The depth camera in the nose of an indoor delivery robot needs a mount. It looks straight ahead through a slot in the front panel, and its aim must not shift when the robot crosses a threshold (5 g).

The camera is 90 x 25 x 25 mm and weighs 70 g. Its flat back has two M3 threads, 5 mm deep and 45 mm apart on a level line, 23 mm above the tray it stands over. The tray has two M4 nuts, 14 mm behind the camera's back and 20 mm to either side of its middle.

There is 35 mm free behind the camera, and 56 mm from the tray to the plate above. The camera is screwed to the bracket on the bench; the pair is then lowered in and screwed down from above. We build 200 robots a year, with one camera each.

A plain angle does this: the camera's back lies against the upright, and the foot runs back over the tray's nuts. One bend in 2 mm DC01, laser-cut and zinc-plated, needs no tooling of its own.

The load is slight. At 5 g the camera weighs 3.4 N, and 23 mm up that is 0.08 N m, or 2 MPa across the 60 mm width. What matters is a broad, flat seat that keeps the aim, and 60 mm covers both pairs of screws.

The upright is 33 mm high, 10 mm above the camera's screws. The foot is 22 mm long, within the 35 mm behind the camera, and its holes are open to a driver from above. Holes are 3.4 mm for M3 and 4.5 mm for M4. An M3 x 6 screw through the 2 mm sheet enters the camera by 4 mm and doesn't bottom.

The model, in CadQuery:

```python
"""Camera bracket. Camera pattern: two M3, 45 apart"""

import cadquery as cq

BAND_Z = 260
CAMERA_Z = 287
SHEET_T = 2
TRAY_Z = BAND_Z + SHEET_T
TRAY_FLOOR = TRAY_Z + SHEET_T
CAMERA_PITCH, CAMERA_FEET = 45, ((14, -20), (14, 20))
CLEAR = {3: 3.4, 4: 4.5, 5: 5.5, 6: 6.6, 8: 9}

high = CAMERA_Z - TRAY_FLOOR
bend = 2 * SHEET_T

part = (
    cq.Workplane("XZ")
    .moveTo(0, high + 10)
    .lineTo(0, bend)
    .tangentArcPoint((bend, 0), relative=False)
    .lineTo(22, 0)
    .lineTo(22, SHEET_T)
    .lineTo(bend, SHEET_T)
    .tangentArcPoint((SHEET_T, bend), relative=False)
    .lineTo(SHEET_T, high + 10)
    .close()
    .extrude(30, both=True)
)
part = (
    part.copyWorkplane(cq.Workplane("XY", origin=(0, 0, SHEET_T)))
    .pushPoints(CAMERA_FEET)
    .hole(CLEAR[4])
)
part = (
    part.copyWorkplane(cq.Workplane("YZ", origin=(SHEET_T, 0, 0)))
    .pushPoints([(-CAMERA_PITCH / 2, high), (CAMERA_PITCH / 2, high)])
    .hole(CLEAR[3])
)

result = part
```
